- Job: close the underside of a small waterproof servo (IP67) below its circuit board.
- Datum: joint plane with the case above, z up, centred on the body. The case is 32.2 x 16.6 mm there.
- The case's locating lip enters by 0.8 mm; its outline is 29.95 x 14.35 mm with bevelled corners.
- A silicone cord in the case seals on this piece's rim, on a 30.7 x 15.1 mm path. A soft grommet 5.4 mm wide also presses on the rim at one end.
- Board: 29.55 x 13.95 mm, underside at z -3.6; the longest soldered legs reach -4.4.
- Four 1.6 mm screws on 29 x 13.4 mm enter from below. Heads are Ø2.8 x 0.8 and seat at -5.5, each with an O-ring 1.6 x 0.35.
- Nothing may reach below z -8.
- Knocks may push the board downward.
- 50,000 a year.

This is a shallow tray, injection moulded in PA6-GF30, with walls just over 1 mm and a 0.9 mm floor. The floor's inner face is at z -5.1, which leaves 0.7 mm under the longest legs.

The rim is plain and flat, because the cord's groove is in the case above. The room inside follows the lip with 0.05 mm of play, so the lip locates the cover. It cuts across the corners and leaves solid material round the screws, outside the seal.

Corner notches 0.5 mm high take the screw heads, which stand 0.3 mm below the base. Under each head a 2.4 mm recess, 0.28 mm deep, squeezes the O-ring by 20 %.

Four small ledges stop 0.25 mm short of the board. They catch it in a knock, and the gap lets the cover always close on its seal.

The model, in FreeCAD:

```python
"""Bottom cover. z is up; the origin is 6.3 mm below the brief's joint plane, level with the outer faces of the screw heads."""

import math
import FreeCAD as App
import Part
from FreeCAD import Vector

LENGTH = 32.4
WIDTH = 16.8
CORNER_R = 1.0
DRAFT = 0.5
BASE_Z = 0.3  # the servo stands on its four screw heads
LOWER_Z = BASE_Z + 6.0  # joint of bottom cover and middle case
UPPER_Z = BASE_Z + 19.0  # joint of middle case and top case
NOTCH, NOTCH_H, BASE_EDGE_R = 2.9, 0.5, 0.3
FLOOR_T, INSIDE_R = 0.9, 0.4
SCREW_X, SCREW_Y = 29.0, 13.4
HEAD_H = BASE_Z + NOTCH_H
CLEAR_D = 1.8
SCREW_SEAT_D = 2.4
SCREW_SEAT_H = 0.28
RING_L, RING_W, RING_CUT, RING_R = 30.7, 15.1, 4.2, 2.0
GROOVE_W = 0.75
LIP_T = 0.8
LIP_PLAY = 0.05
LIP_OUT = -GROOVE_W / 2
ROOM = LIP_OUT + LIP_PLAY
DECK_UNDER_Z = UPPER_Z - 1.8
MOTOR_L = 14.0
BOARD_T = 0.8
BOARD_TOP_Z = DECK_UNDER_Z - MOTOR_L
BOARD_Z = BOARD_TOP_Z - BOARD_T
LEDGE_X, LEDGE_L, LEDGE_Y, LEDGE_GAP = 18.0, 2.0, 6.3, 0.25


def lean(height):
    """How far a drafted wall moves over this height."""
    return height * math.tan(math.radians(DRAFT))


def rounded_wire(corners, r):
    """Closed outline through the corners, each rounded to radius r."""
    arcs = []
    for i, p in enumerate(corners):
        a = (corners[i - 1] - p).normalize()
        b = (corners[(i + 1) % len(corners)] - p).normalize()
        half = a.getAngle(b) / 2
        reach = r / math.tan(half)
        middle = p + (a + b).normalize() * (r / math.sin(half) - r)
        arcs.append((p + a * reach, middle, p + b * reach))
    edges = []
    for i, (start, middle, end) in enumerate(arcs):
        edges.append(Part.Arc(start, middle, end).toShape())
        edges.append(Part.LineSegment(end, arcs[(i + 1) % len(arcs)][0]).toShape())
    return Part.Wire(edges)


def rounded_rectangle(length, width, r, z):
    x, y = length / 2, width / 2
    return rounded_wire([Vector(x, -y, z), Vector(x, y, z), Vector(-x, y, z), Vector(-x, -y, z)], r)


def body_plan(z):
    """Outline of the case at height z: nominal at the upper joint, narrowing toward the base."""
    grow = lean(z - UPPER_Z)
    return rounded_rectangle(LENGTH + 2 * grow, WIDTH + 2 * grow, CORNER_R + grow, z)


def ring_plan(out, z):
    """The sealing ring's path, moved outward by out, at height z."""
    x, y = RING_L / 2 + out, RING_W / 2 + out
    c = RING_CUT + out * (2 - math.sqrt(2))
    corners = [(x, c - y), (x, y - c), (x - c, y), (c - x, y), (-x, y - c), (-x, c - y), (c - x, -y), (x - c, -y)]
    return rounded_wire([Vector(px, py, z) for px, py in corners], RING_R + out)


def screw_places(z):
    return [Vector(i * SCREW_X / 2, j * SCREW_Y / 2, z) for i in (-1, 1) for j in (-1, 1)]


def ledge_places(z):
    """Where the ledges stand under the board, just inside each long wall."""
    return [Vector(i * LEDGE_X / 2, j * (RING_W / 2 + LIP_OUT - LIP_T / 2), z) for i in (-1, 1) for j in (-1, 1)]


def make_bottom_cover():
    floor_z = BASE_Z + FLOOR_T
    cover = Part.makeLoft([body_plan(BASE_Z), body_plan(LOWER_Z)], True, True)
    cover = cover.makeFillet(BASE_EDGE_R, [e for e in cover.Edges if abs(e.CenterOfMass.z - BASE_Z) < 0.01])

    # Corner notches for the screw heads
    notch_plan = rounded_rectangle(LENGTH - SCREW_X + NOTCH, WIDTH - SCREW_Y + NOTCH, NOTCH / 2, BASE_Z)
    notch = Part.Face(notch_plan).extrude(Vector(0, 0, NOTCH_H))
    cover = cover.cut([notch.translated(Vector(i * LENGTH / 2, j * WIDTH / 2, 0)) for i in (-1, 1) for j in (-1, 1)])

    room = Part.makeLoft([ring_plan(ROOM - lean(LOWER_Z - floor_z), floor_z), ring_plan(ROOM, LOWER_Z)], True, True)
    cover = cover.cut(room)
    floor_edges = [e for e in cover.Edges if all(abs(v.Point.z - floor_z) < 0.01 for v in e.Vertexes)]
    cover = cover.makeFillet(INSIDE_R, floor_edges)

    # Ledges that catch the board in a knock; they stand off it, so that the cover always shuts
    ledge_w = 2 * (RING_W / 2 + LIP_OUT - LIP_T / 2 - LEDGE_Y) + 0.2
    ledge_h = BOARD_Z - LEDGE_GAP - floor_z
    ledges = [
        Part.makeBox(LEDGE_L, ledge_w, ledge_h, p - Vector(LEDGE_L / 2, ledge_w / 2, 0))
        for p in ledge_places(floor_z)
    ]
    cover = cover.multiFuse(ledges).removeSplitter()

    holes = []
    for p in screw_places(HEAD_H):
        holes.append(Part.makeCone(CLEAR_D / 2 - lean(LOWER_Z - HEAD_H), CLEAR_D / 2, LOWER_Z - HEAD_H, p))
        holes.append(Part.makeCylinder(SCREW_SEAT_D / 2, SCREW_SEAT_H, p))
    for hole in holes:
        cover = cover.cut(hole)
    return cover


result = make_bottom_cover()
Part.show(result)
```
